- Turns a throttle disc by 90 degrees in the 150 bore of a vacuum pump's neck.
- Datum: the neck's axis, with z along the spindle.
- Bearings are plain 10 mm bores in stainless bosses: a blind one from z −75 to −89, and a through one from z 75 to 155, with two O-rings 10 × 2.5 at z 133 and 143. The spindle goes in from the open end.
- Disc: 146 across, 2 thick, with 3.4 holes at z ±40.
- An air actuator of 2 N m sits at z 155. Its rotor has a slot 5 wide from z 157.5 to 168, parallel to the disc.
- At z 155 the boss has a recess, 18 across and 1.3 deep, for whatever holds the spindle endwise.
- Vacuum in the neck, air at the actuator; no grease in the vacuum. 20 a year.

The spindle must pass a 10 mm bore, so nothing on it may be larger and the disc is screwed on afterwards, inside the neck. A flat 149 long, 1 off the axis, seats the disc and leaves 6 mm of metal for two M3 threads. They go right through and trap no air.

The flat ends 0.5 inside the neck's bore, so the blind bearing has the full round. The cutter leaves a radius of 1 in the corner at that end, 0.5 clear of the disc. The spindle is ground to 9.94, which gives 0.06 of play and a smooth face for the O-rings. Stainless turning dry in stainless would gall, so it is hard chromed.

The flat passes both O-rings on the way in. A sharp step at z 74.5, 4 high, would cut them and let air into the pump. So that end runs out in a slope of 20 degrees, 11 long, and the edges of the flat and of the slope, and the threads' mouths in the round back, are rounded by 0.3, as the O-rings slide along them all. The mouths in the flat lie 4 deep, where a cord of 2.5 doesn't reach. The through bearing has the full round from z 85.5 on, which still leaves over 40 before the first O-ring. The flat's other end stays steep, as the disc leaves no room for a slope; the O-rings have to climb it only when the spindle is drawn out, and are renewed then.

A groove 8 across holds a clip in the boss's recess, where the actuator shuts it in. It has to resist only the air's push on the end, 0.1 × 78 = 8 N. A tongue 4.95 thick over the chrome and 9.5 long enters the rotor. At 5, the slot's own width, it might not go in.

It is turned from 304L.

CAD program (build123d, mm):

```python
"""Throttle spindle."""

import functools
from build123d import *

PUMP_BORE = 150
THROTTLE_END = 155
CHROME = "chrome"
SS304 = "stainless steel 304L"
RUNNING = 0.06
ADD, CUT = Mode.ADD, Mode.SUBTRACT
CENTRE = [(0, 0)]


def level(axis, at):
    """The sketch plane square to an axis: (y, z), (x, z) or (x, y) lie in it."""
    return {"x": Plane.YZ.offset(at), "y": Plane.XZ.offset(-at), "z": Plane.XY.offset(at)}[axis]


def push(sketch, start, end, axis="z", mode=ADD, place=None):
    """Extrudes a sketch along an axis from start to end; place turns and shifts the feature."""
    place = place or Location()
    way = Vector(*(float(axis == a) for a in "xyz"))
    extrude(place * level(axis, start).location * sketch, amount=end - start, dir=(place * Pos(way)).position - place.position, mode=mode)


def rod(d, start, end, at=CENTRE, axis="z", mode=ADD, place=None, bore=0):
    with BuildSketch() as sketch:
        with Locations(*at):
            Circle(d / 2)
            if bore:
                Circle(bore / 2, mode=CUT)
    push(sketch.sketch, start, end, axis, mode, place)


def drill(d, start, end, at=CENTRE, axis="z", place=None):
    rod(d, start, end, at, axis, CUT, place)


def pad(w, h, start, end, at=CENTRE, axis="z", r=0, mode=ADD, place=None):
    with BuildSketch() as sketch:
        with Locations(*at):
            RectangleRounded(w, h, r) if r else Rectangle(w, h)
    push(sketch.sketch, start, end, axis, mode, place)


def window(w, h, start, end, at=CENTRE, axis="z", r=0, place=None):
    pad(w, h, start, end, at, axis, r, CUT, place)


def prism(outline, start, end, axis="z", r=0, mode=ADD, place=None):
    with BuildSketch() as sketch:
        Polygon(*outline, align=None)
        if r:
            fillet(sketch.vertices(), r)
    push(sketch.sketch, start, end, axis, mode, place)


def turned(*profile, mode=ADD):
    """Revolves an outline of (diameter, z) about z."""
    with BuildSketch(Plane.XZ) as sketch:
        Polygon(*[(d / 2, z) for d, z in profile], align=None)
    revolve(sketch.sketch, Axis.Z, mode=mode)


PIECES = {}


def listed(name, entry):
    def enter(make):
        make = functools.cache(make)
        make.piece, PIECES[name] = name, entry
        return make
    return enter


def made(name, material, finish, **more):
    return listed(name, {"folder": name.lower().replace(" ", "_"), "material": material, "finish": finish, **more})


VANE_SCREWS = [(0, -40), (0, 40)]
SPINDLE_D = 10
SPINDLE_ENDS, VANE_FLAT, TONGUE = (-PUMP_BORE / 2 - 12, THROTTLE_END + 12), PUMP_BORE - 1, (5, 9.5)
RUN_OUT, CORNER_R, RIM_R = (4, 11), 1, 0.3  # the slope's rise and length, the cutter's radius, the rounding for the O-rings
TONGUE_PLAY = 0.05  # in the rotor's slot


@made("Throttle spindle", SS304, CHROME)
def make_throttle_spindle():
    """A flat toward +y takes the vane, a tongue the actuator; hard chrome keeps it from galling"""
    d, (low, top), clip = SPINDLE_D - RUNNING, SPINDLE_ENDS, THROTTLE_END - 1.2
    with BuildPart() as p:
        turned((0, low), (8.5, low), (d, low + 2), (d, clip), (8, clip), (8, clip + 1.05), (d, clip + 1.05), (d, top), (0, top))
        flat, (rise, run) = VANE_FLAT / 2, RUN_OUT
        prism([(1, -flat), (1 + 2 * rise, -flat), (1 + 2 * rise, flat + 2 * run), (1, flat)], -d, d, "x", CORNER_R, CUT)  # the slope goes on past the round
        drill(3, -d, 1, VANE_SCREWS, "y")
        shaft = p.faces().sort_by(SortBy.AREA)[-1]
        fillet([edge for rim in shaft.inner_wires() for edge in rim.edges()], RIM_R)  # the O-rings slide over these rims
        window(d, 3, top - TONGUE[1], top, [(0, side * (TONGUE[0] - TONGUE_PLAY + 3) / 2) for side in (-1, 1)])
    return p.part


result = make_throttle_spindle()
```
